The sleeve carries a ball joint inside a steering valve and passes the ball's movement to the spool. Take the ball's centre as zero, positive toward the closed end of the housing.

- Housing bore 24 mm, closed at +16.5; the sleeve must stop there after 1.5 mm of travel
- Two ball cups, 18.3 mm round, their backs at +11 and -11
- A plug screws in from the open end: M20 x 1.5 between -24.5 and -17, its flange seated at -27.5
- A 16 mm ball with a 10 mm neck enters from the side, after the cup at the closed end is in. That cup's face is at +6
- 2 kN at the ball, along the axis, either way
- The space is full of grease, supplied from the closed end
- Yearly need: 4,000

I turn the sleeve from C45 bar, 23.92 mm outside for a close slide, and bore it 18.5 mm for the cups. The wall is 2.7 mm, and about 2 mm at its thinnest. That is enough, because the 2 kN doesn't run along it. One way the ball's push goes through the cup and a 4 mm floor straight into the housing; the other way it goes into the plug. The wall only pulls the spool.

The ball can't enter on centre, because the first cup's rim is in its path. The side window is therefore 17 mm wide and set back 2.3 mm. The ball goes in there and then moves forward into its cup.

Trapped grease would lock the sleeve before it reached its stop. A flat along the outside, from the window to the closed end, lets it escape. The 6 mm hole in the floor is no way out, because the ball covers the 7 mm hole in the cup behind it; it brings grease to the ball.

CAD program (CadQuery, mm):

```python
"""Sleeve. Z runs toward the closed end; the ball's centre is at Z = 35."""

import cadquery as cq

VALVE_TRAVEL = 1.5
M20 = (20, 1.5)
BALL_AT = -80
FLANGE_AT = -115
BALL_Z = BALL_AT - FLANGE_AT
SEAT_BACK = 11
SLEEVE_WINDOW = (17, BALL_Z - 2.3)
SLEEVE_D, SLEEVE_BORE, SLEEVE_HOLE, SLEEVE_FLOOR, SLEEVE_THREADED = 24, 18.5, 6, 4, 13
SLEEVE_FLAT = 11.2  # lets grease by, which would otherwise lock the sleeve at its stop
SPACER_L = 4
PLUG_FLANGE = 4
SLEEVE_Z, SLEEVE_END = SPACER_L / 2 + VALVE_TRAVEL + PLUG_FLANGE, BALL_Z + SEAT_BACK + SLEEVE_FLOOR

d, floor, thread = SLEEVE_D - 0.08, SLEEVE_END - SLEEVE_FLOOR, SLEEVE_Z + SLEEVE_THREADED

sleeve = (
    cq.Workplane("XZ")
    .polyline([
        (M20[0] / 2, SLEEVE_Z),
        (d / 2 - 0.4, SLEEVE_Z),
        (d / 2, SLEEVE_Z + 0.4),
        (d / 2, SLEEVE_END - 0.8),
        (d / 2 - 0.8, SLEEVE_END),
        (SLEEVE_HOLE / 2, SLEEVE_END),
        (SLEEVE_HOLE / 2, floor),
        (SLEEVE_BORE / 2, floor),
        (SLEEVE_BORE / 2, thread),
        (M20[0] / 2, thread),
    ])
    .close()
    .revolve(360, (0, 0, 0), (0, 1, 0))
)

window = cq.Workplane("YZ", origin=(0, 0, SLEEVE_WINDOW[1])).circle(SLEEVE_WINDOW[0] / 2).extrude(d)
flat = (
    cq.Workplane("XY", origin=(SLEEVE_FLAT + 1, 0, SLEEVE_WINDOW[1]))
    .box(2, d, SLEEVE_END, centered=(True, True, False))
)

result = sleeve.cut(window).cut(flat)
```
